Design the driven gear of a robot's shoulder. It turns the arm's shaft at half the speed of a 20-tooth pinion, module 1.5, 20° pressure angle, at 45 mm centres. Measure from the face of the shaft's rear bearing. The pinion's teeth lie 20 to 32 mm behind it, and a circlip on the shaft lies 30 mm behind it.

The shaft is 19.97 mm, with a 4 mm wide, 20 mm long key that stands 1.5 mm proud, centred at 15 mm. The bearing's inner ring is 23.8 mm across, and nothing else on the bearing may be touched. The gear must also carry an 8 mm hardened dowel at 21 mm radius, in line with the key. It runs in a fixed slot behind the gear and stops the arm at both ends of a 90° swing. Peak torque is 27 N m. Ten a year.

Half speed from 20 teeth means 40 teeth and a 60 mm pitch circle. The tooth force is 27 / 0.03 = 900 N. On a 10 mm face the root stress is about 150 MPa, comfortable for quenched and tempered 42CrMo4. The blank is turned and reamed, then broached and hobbed.

Only the rear 10 mm carries teeth. A 30 mm hub runs forward from them. Disc and hub together house the full length of the key, which sees 2.7 kN, or about 110 MPa on its side. The hub ends in a 23 mm nose, 1 mm long, that touches only the bearing's inner ring. At 30 mm overall the gear fills the space to the circlip and needs no spacer.

The stop dowel takes about 1.3 kN. Its hole is reamed to 7.99 mm for a press fit, right through the toothed disc, with about 3 mm of steel left under the tooth roots.

The part in CadQuery (millimetres):

```python
"""Joint gear."""

import math
import cadquery as cq


def polar(radius, angle, x=0, y=0):
    return x + radius * math.cos(math.radians(angle)), y + radius * math.sin(math.radians(angle))


DOWEL_SEAT = 7.99
MODULE, PRESSURE_ANGLE, BACKLASH = 1.5, 20, 0.1
SHOULDER_TEETH = (40, 20)  # gear and pinion of the joint
GEAR_W = 10
GEAR_HUB = 30
GEAR_L = 30
SHAFT_D = 20
SHAFT_COLLAR = 23
KEY_W = 4
KEYWAY_TOP = 11.8
SHOULDER_STOP_R = 21  # a dowel in the gear runs in the fixed slot behind it


def involute(teeth):
    """The outline of a spur gear, with a tooth on the x axis."""
    pitch, angle = MODULE * teeth / 2, math.radians(PRESSURE_ANGLE)
    base, tip, root, blend = pitch * math.cos(angle), pitch + MODULE, pitch - 1.25 * MODULE, 0.3 * MODULE
    unroll = lambda r: math.sqrt(max((r / base) ** 2 - 1, 0)) - math.acos(min(base / r, 1))
    half = lambda r: math.degrees((math.pi * MODULE - 2 * BACKLASH) / (4 * pitch) + unroll(pitch) - unroll(r))
    radii = [root + blend + (tip - root - blend) * k / 5 for k in range(6)]
    foot = half(radii[0]) + math.degrees(blend / root)
    fillet_r, fillet_a = root + 0.3 * blend, 0.7 * half(radii[0]) + 0.3 * foot

    outline = cq.Workplane("XY").moveTo(*polar(root, -foot))
    for middle in (360 * k / teeth for k in range(teeth)):
        rising = [polar(r, middle - half(r)) for r in radii]
        falling = [polar(r, middle + half(r)) for r in reversed(radii)]
        outline = (
            outline
            .threePointArc(polar(fillet_r, middle - fillet_a), rising[0])
            .spline(rising[1:], includeCurrent=True)
            .threePointArc(polar(tip, middle), falling[0])
            .spline(falling[1:], includeCurrent=True)
            .threePointArc(polar(fillet_r, middle + fillet_a), polar(root, middle + foot))
            .threePointArc(polar(root, middle + 180 / teeth), polar(root, middle + 360 / teeth - foot))
        )
    return outline.close()


def make_joint_gear():
    """The shoulder's gear also holds the stop dowel. Its rear face, at the circlip, lies on z = 0; z runs forward to the bearing's face at z = 30."""
    keyway = cq.Workplane("XY").box(KEYWAY_TOP, KEY_W, GEAR_L, centered=(False, True, False))
    dowel_seat = cq.Workplane("XY").center(SHOULDER_STOP_R, 0).circle(DOWEL_SEAT / 2).extrude(GEAR_W)
    return (
        involute(SHOULDER_TEETH[0])
        .extrude(GEAR_W)
        .faces(">Z").workplane()
        .circle(GEAR_HUB / 2).extrude(GEAR_L - 1 - GEAR_W)
        .faces(">Z").workplane()
        .circle(SHAFT_COLLAR / 2).extrude(1)  # the nose bears on the inner ring only
        .faces(">Z").workplane()
        .hole(SHAFT_D)
        .cut(keyway)
        .cut(dowel_seat)
    )


result = make_joint_gear()
```
